This is the lower of two plates, 35 mm apart, that tie together the arms, legs and boards of a 900 mm quadcopter, 300 a year. Measured from its centre, it takes a hinge base on each diagonal (M3 screws 87 and 97 mm out and 12.5 to each side, 3 mm pins 92 out and 8.5 to each side), four leg brackets at y ±27 (M4 screws at x ±79 and ±89, 3 mm pins at x ±73 and ±98), M3 spacers at (±33, ±109), boards on 30.5 and 45 mm squares and a grommet for a 16 mm hole, all inside a cover whose walls stand 104 mm out at the sides, 110 on the diagonals and 122 fore and aft. Each arm brings up to 27 N·m, and in a nose-down landing each front leg pushes up with 680 N while each rear leg pulls down with 260 N.

An arm's 27 N·m reaches the two plates as a pair of forces in their planes, 27 / 0.037 = 730 N each, so a thin plate does the job. I take 2 mm. Even if the two pins of a base carried all of it, they would press on their holes with only 61 MPa.

The landing decides the alloy. It bends the strips along the sides, between front and rear legs, to an estimated 320 MPa, still to be tested. 7075-T6 yields at about 500.

The plate is routed from sheet in one setting, holes included, so the pin holes that place the arms and legs stay true to each other. Windows fore, aft and at each side save weight and let leads through. The side windows narrow to 18 mm between the leg brackets, which leaves solid metal around every leg screw. All outline corners have a 4 mm radius. The outline stays about 2.5 mm or more inside the cover.

CAD program (CadQuery, mm):

```python
"""Bottom plate."""

import math
import cadquery as cq

ARM_Z = 396  # arm axes above the floor; the plate itself is drawn from z = 0 up
ARM_ANGLES = (45, 135, 225, 315)
CORNERS = ((1, 1), (-1, 1), (-1, -1), (1, -1))
BUTT_R = 107  # centre to the front face of each hinge base
M3_CLEAR = 3.2
M4_CLEAR = 4.3
SPRING_PIN_D = 3
PLATE_T = 2
PLATE_SIDE, PLATE_FACE, PLATE_NOSE, PLATE_NOSE_HALF, PLATE_CORNER = 101.5, 106.5, 118, 42, 4
BOARD_SQUARES = (30.5, 45)  # standard M3 patterns of flight controllers and distribution boards
CABLE_HOLE = 16  # takes a 16 mm panel grommet
NOSE_WINDOW = ((15, 30), (41, 56), (41, 92), (25, 108))
BOTTOM_WINDOW = ((30, 15), (49, 34), (62, 34), (62, 9), (86, 9))
SPACER_AT = (33, 109)
SHELL_SCREW_Y = 27
BRACKET_SCREW_X = 98  # centre to each leg bracket's outer pin, from which BRACKET_PIN_X and LEG_SCREW_X count
BRACKET_PIN_X = (-25, 0)
LEG_SCREW_X = (-19, -9)
BASE_SCREW_X, BASE_SCREW_Y, BASE_PIN = (-20, -10), 12.5, (-15, 8.5)  # the pins take the arm's moment into the plates


def sin(degrees):
    return math.sin(math.radians(degrees))


def cos(degrees):
    return math.cos(math.radians(degrees))


def four_ways(quarter):
    """An outline that is symmetric about both axes, from its first quarter."""
    half = [*quarter, *[(-x, y) for x, y in reversed(quarter)]]
    return [*half, *[(-x, -y) for x, y in half]]


def joint_plane(angle):
    return cq.Plane((BUTT_R * cos(angle), BUTT_R * sin(angle), ARM_Z), xDir=(cos(angle), sin(angle), 0), normal=(0, 0, 1))


def on_bases(points):
    return [joint_plane(angle).toWorldCoords(at).toTuple()[:2] for angle in ARM_ANGLES for at in points]


def on_brackets(*xs):
    return [(sx * (BRACKET_SCREW_X + x), sy * SHELL_SCREW_Y) for sx, sy in CORNERS for x in xs]


BASE_HOLES = [(x, side * BASE_SCREW_Y) for x in BASE_SCREW_X for side in (1, -1)]
BASE_PINS = [(BASE_PIN[0], side * BASE_PIN[1]) for side in (1, -1)]
SPACERS = [(sx * SPACER_AT[0], sy * SPACER_AT[1]) for sx, sy in CORNERS]
BOTTOM_HOLES = on_bases(BASE_HOLES) + SPACERS
TOP_PINS = on_bases(BASE_PINS)
BOTTOM_PINS = TOP_PINS + on_brackets(*BRACKET_PIN_X)
LEG_HOLES = on_brackets(*LEG_SCREW_X)
BOARD_HOLES = [(sx * square / 2, sy * square / 2) for square in BOARD_SQUARES for sx, sy in CORNERS]


def plate_outline(side_window):
    diagonal = PLATE_FACE * math.sqrt(2)
    quarter = [(PLATE_SIDE, diagonal - PLATE_SIDE), (PLATE_NOSE_HALF, diagonal - PLATE_NOSE_HALF), (PLATE_NOSE_HALF, PLATE_NOSE)]
    nose = [*NOSE_WINDOW, *[(-x, y) for x, y in reversed(NOSE_WINDOW)]]
    side = [*[(x, -y) for x, y in side_window], *reversed(side_window)]
    outline = cq.Workplane("XY").polyline(four_ways(quarter)).close()
    for window in (nose, side):
        for turn in (1, -1):
            outline = outline.polyline([(turn * x, turn * y) for x, y in window]).close()
    return outline


plate = (
    plate_outline(BOTTOM_WINDOW)
    .extrude(PLATE_T)
    .edges("|Z")
    .fillet(PLATE_CORNER)
    .faces(">Z")
    .workplane(origin=(0, 0, 0))
    .hole(CABLE_HOLE)
    .pushPoints(BOTTOM_HOLES + BOARD_HOLES)
    .hole(M3_CLEAR)
    .pushPoints(LEG_HOLES)
    .hole(M4_CLEAR)
    .pushPoints(BOTTOM_PINS)
    .hole(SPRING_PIN_D)
)

result = plate
```
